Links of a robot's wrist must come apart on site. This flange turns with the gear and enters the next link's port. Positions count from its outer face.
- Port: Ø70, 5 deep. Ten M3 screws already stand in it on Ø61, every 30° except at 0 and 180°. Their heads (5.5 across flats, washer Ø6, together 2.6 high) must stay in while the links join, and be tightened from the side at 2.5 kN each. At most 6 mm may lie under them.
- A radial M2.5 screw at 0°, 2.5 from the face, fixes the angle.
- Gear: face at 12.5, bore Ø37, eight M3 on Ø44 from 22.5°.
- Hub: rim Ø27, seated at 5.5; spigot Ø14; four M2.5 on Ø20 from 45°.
- A loose ring, bore Ø70.4, surrounds the inner end.
- Peak torque 34 N m; 6,000 a year.

Screws that already stand in the port call for keyholes. Each has a Ø7 hole for head and washer, then a 3.4 wide slot over 11° of twist. The slotted plate is 5.6 thick and stands 0.6 out of the port. Behind it a groove, 3.6 wide and cut down to Ø50, leaves 1 mm over the heads and lets a flat spanner in.

Each washer bridges a slot and rests on about 14 mm², so 2.5 kN presses with 177 MPa. 7075-T6 yields near 500 MPa; 6061-T6, at about 275, would leave little margin. Ten screws with friction 0.15 hold 10 × 2,500 N × 0.15 × 30.5 mm = 114 N m, over three times the peak.

The body is turned, so the gear's Ø36.96 spigot and the hub's bore share an axis; keyholes are milled. The gear's screw heads sink 3.5 deep, clear of the port's floor. Anodising finishes it.

The part in FreeCAD (millimetres):

```python
"""Small output flange. z = 0 is the joint's centre: the outer face lies at z = -58, and positions count from there toward +z, where the gear is."""

import math
import FreeCAD as App
import Part
from FreeCAD import Vector

LEAD_IN = 0.4
PILOT = 0.02  # play a side of a spigot in its bore
COUPLING_PLAY = 0.05  # a side, of a flange in its port
PITCH = 0.45  # M2.5
CLEAR = 3.4  # M3
HEAD = 5.5  # ISO 4762 head
DRILL_POINT = 140

front = -45  # front face of the housing
out = 53  # centre to the rim of the neighbour's port
screw = 3  # of coupling, gear and flanges
flange_r = 35
recess = 5  # of the port, for the flange
gap = 3.6  # spanner gap
gap_r = 25
coupling_r = 30.5
coupling_angles = [a for a in range(0, 360, 30) if a % 180]
keyhole = 7
locator = 2.5  # radial locating screw
locator_angle = 0
gear_screws = 8
output_bore = 18.5
output_screw_r = 22
hub_r = 13.5
hub_boss = 7
hub_screw_r = 10
TWIST, PROUD = 11, 0.6  # of the keyhole coupling, and how far its plate stands out of the port
FACE_RING = (26, 0.4)  # radius and depth of the vee between the small flange's screws and its keyholes
HUB = 2.5
HUB_SINK = 3

face = -out - recess  # of the output flange
plate = PROUD - out  # back of its keyhole plate
back = front - 0.5  # of the output flange, on the gear
gear_angles = [(k + 0.5) * 360 / gear_screws for k in range(gear_screws)]


def polar(r, angle, z=0):
    return Vector(r * math.cos(math.radians(angle)), r * math.sin(math.radians(angle)), z)


def turn(profile):
    """Revolves a half section of (r, z) about the z axis."""
    points = [Vector(r, 0, z) for r, z in profile]
    section = Part.Face(Part.makePolygon(points + points[:1]))
    return section.revolve(Vector(0, 0, 0), Vector(0, 0, 1), 360)


def tapped(at, direction, d, depth):
    core = (d - PITCH) / 2
    full = depth + 2 * PITCH
    point = core / math.tan(math.radians(DRILL_POINT / 2))
    return [
        Part.makeCylinder(d / 2, depth, at, direction),
        Part.makeCylinder(core, full, at, direction),
        Part.makeCone(core, 0, point, at + direction * full, direction),
    ]


def keyhole_tool(low, high):
    inner, outer = coupling_r - CLEAR / 2, coupling_r + CLEAR / 2

    def meet(r):
        """Angle at which the slot's side of radius r runs into the round hole."""
        cosine = (r**2 + coupling_r**2 - (keyhole / 2) ** 2) / (2 * r * coupling_r)
        return TWIST - math.degrees(math.acos(cosine))

    a, b = polar(inner, 0, low), polar(outer, 0, low)
    c, d = polar(outer, meet(outer), low), polar(inner, meet(inner), low)
    far = polar(coupling_r, TWIST, low) + polar(keyhole / 2, TWIST + 90)
    wire = Part.Wire([
        Part.Arc(a, Vector(coupling_r, -CLEAR / 2, low), b).toShape(),
        Part.Arc(b, polar(outer, meet(outer) / 2, low), c).toShape(),
        Part.Arc(c, far, d).toShape(),
        Part.Arc(d, polar(inner, meet(inner) / 2, low), a).toShape(),
    ])
    return Part.Face(wire).extrude(Vector(0, 0, high - low))


r, spigot, seat = flange_r - COUPLING_PLAY, output_bore - PILOT, face + HUB_SINK + HUB
hub_bore = hub_r + 0.2
piece = turn([
    (hub_bore, face + LEAD_IN), (hub_bore + LEAD_IN, face),
    (r - LEAD_IN, face), (r, face + LEAD_IN),
    (r, plate), (gap_r, plate), (gap_r, plate + gap), (r, plate + gap),
    (r, back - LEAD_IN), (r - LEAD_IN, back),
    (spigot, back), (spigot, back + 2 - LEAD_IN), (spigot - LEAD_IN, back + 2),
    (hub_boss, back + 2), (hub_boss, seat + LEAD_IN), (hub_boss + LEAD_IN, seat),
    (hub_bore, seat),
])

slot = keyhole_tool(face, plate)
for angle in coupling_angles:
    piece = piece.cut(slot.rotated(Vector(0, 0, 0), Vector(0, 0, 1), angle))

r, depth = FACE_RING
piece = piece.cut(turn([(r - depth, face), (r + depth, face), (r, face + depth)]))

up = Vector(0, 0, 1)
tools = []
for angle in gear_angles:
    at = polar(output_screw_r, angle, face)
    tools.append(Part.makeCylinder(CLEAR / 2, back - face, at, up))
    tools.append(Part.makeCylinder((HEAD + 0.5) / 2, screw + 0.5, at, up))
for angle in range(45, 360, 90):
    tools += tapped(polar(hub_screw_r, angle, seat), up, 2.5, 6.3)
tools += tapped(polar(flange_r, locator_angle, -out - recess / 2), polar(-1, locator_angle), locator, 7)
for tool in tools:
    piece = piece.cut(tool)

result = piece.removeSplitter()
Part.show(result)
```
